- Holds down the inner end of a 40 kg vehicle battery that is pushed in from behind, where nobody can reach a screw.
- Datum: the tray's top face, on the peg's own axis. An M8 threaded hole lies below it, under 2 mm of sheet.
- The battery has a flat toe, 4 mm thick and 40 wide, with an open slot 17 mm wide. It slides along the tray until the slot surrounds the peg.
- The battery's case then stands 18 mm from the axis.
- Load: lift from floor bumps, and about 60 N sideways in braking. The battery is changed now and then.
- Two to a vehicle, 200 a year.

A mushroom shape does the job: a neck for the slot and a head over the toe. The neck is 16 mm, with 0.5 mm of play on each side in the 17 mm slot. The head's underside starts 4.5 mm up, 0.5 above the toe.

The head is 30 mm across, so it covers 6.5 mm of toe on both sides of the slot and stays 3 mm from the battery's case. Its underside slopes from 22 mm diameter up to the rim, 6.5 mm high, so a toe that arrives slightly raised is led down instead of jamming.

All of it is round, so it is turned from free-cutting bar, foot first, and parted off. It is zinc-plated. A 9 mm bore takes an M8 screw, and the 12 mm height gives that screw's head a solid seat.

CAD program (build123d, mm):

```python
"""Battery peg."""

from build123d import *

CLEARANCE = {3: 3.4, 4: 4.5, 5: 5.5, 6: 6.6, 8: 9, 10: 11}
FOOT_T = 4
PEG_D, PEG_HEAD, PEG_H, PEG_PLAY = 16, 30, 12, 0.5


def section(*points):
    """Half the section of a round piece, as diameter and height."""
    with BuildSketch(Plane.XZ) as half:
        with BuildLine():
            Polyline(*[(d / 2, z) for d, z in points], close=True)
        make_face()
    return half.sketch


PEG_PROFILE = [(PEG_D, 0), (PEG_D, FOOT_T + PEG_PLAY), (PEG_D + 6, FOOT_T + PEG_PLAY), (PEG_HEAD, FOOT_T + 2.5), (PEG_HEAD, PEG_H)]

with BuildPart() as peg:
    revolve(section((CLEARANCE[8], 0), *PEG_PROFILE, (CLEARANCE[8], PEG_H)), Axis.Z)

result = peg.part
```
